- Closes an electrical box that rides on a fire monitor, in spray and heat. The closed box must be watertight to IP67.
- Datum: the centre of the box's front face, x to the right, y up.
- Box: 162 × 204 mm, corner radius 4, opening 140 × 175 mm. A flat gasket holds the lid 1 mm off its rim.
- M4 threads in the rim at (±75.5, 0), (±75.5, 96.5), (0, 96.5) and (75.5, −96.5).
- A water pipe 13.5 mm in front of the rim blocks tools at the lower left and lower middle. There, M4 screws come through the box from behind, at (−72, −93) and (0, −93), and stand 8.5 mm out of the rim.
- Opened in place for repairs.
- 60 a year.

The two screws from behind decide this lid. They need threads in the lid itself, and reach 8.5 − 1 = 7.5 mm into it. A plate 8 mm thick gives M4 that full length in aluminium, with the ends still 0.5 mm below the outer face. Loose nuts behind the pipe would be out of reach.

The other six positions are plain 4.5 mm clearance holes, worked from the front.

The same thickness keeps the gasket pressed between screws that stand up to 96.5 mm apart. Water a metre deep pushes on the opening with only 0.01 × 140 × 175 = 245 N.

The lid is flat, with no rim or spigot. Once the screws are out it can slide up from behind the pipe, with 13.5 − 1 − 8 = 4.5 mm to spare. 6061 is light on a moving monitor and takes anodising. The plate is laser-cut to the box's outline, drilled, tapped and tumbled.

The part in CadQuery (millimetres):

```python
"""Junction lid. z = 0 is its inner face, 1 mm in front of the box's front face; z points away from the box."""

import cadquery as cq

CLEAR = {3: 3.4, 4: 4.5, 5: 5.5, 6: 6.6, 8: 9, 10: 11, 12: 13, 16: 18}
JUNCTION = (162, 204, 50)
JUNCTION_WALL = 11
JUNCTION_SCREWS = [(i * (JUNCTION[0] - JUNCTION_WALL) / 2, j * (JUNCTION[1] - JUNCTION_WALL) / 2) for i, j in ((-1, 0), (-1, 1), (0, 1), (1, 1), (1, 0), (1, -1))]
JUNCTION_BACK_SCREWS = [(-72, -93), (0, -93)]
JUNCTION_LID_T = 8


lid = (
    cq.Workplane("XY")
    .box(*JUNCTION[:2], JUNCTION_LID_T, centered=(True, True, False))
    .edges("|Z")
    .fillet(4)
    .faces(">Z")
    .workplane(origin=(0, 0, 0))
    .pushPoints(JUNCTION_SCREWS)
    .hole(CLEAR[4])
    .faces(">Z")
    .workplane(origin=(0, 0, 0))
    .pushPoints(JUNCTION_BACK_SCREWS)
    .hole(4)
)

result = lid
```
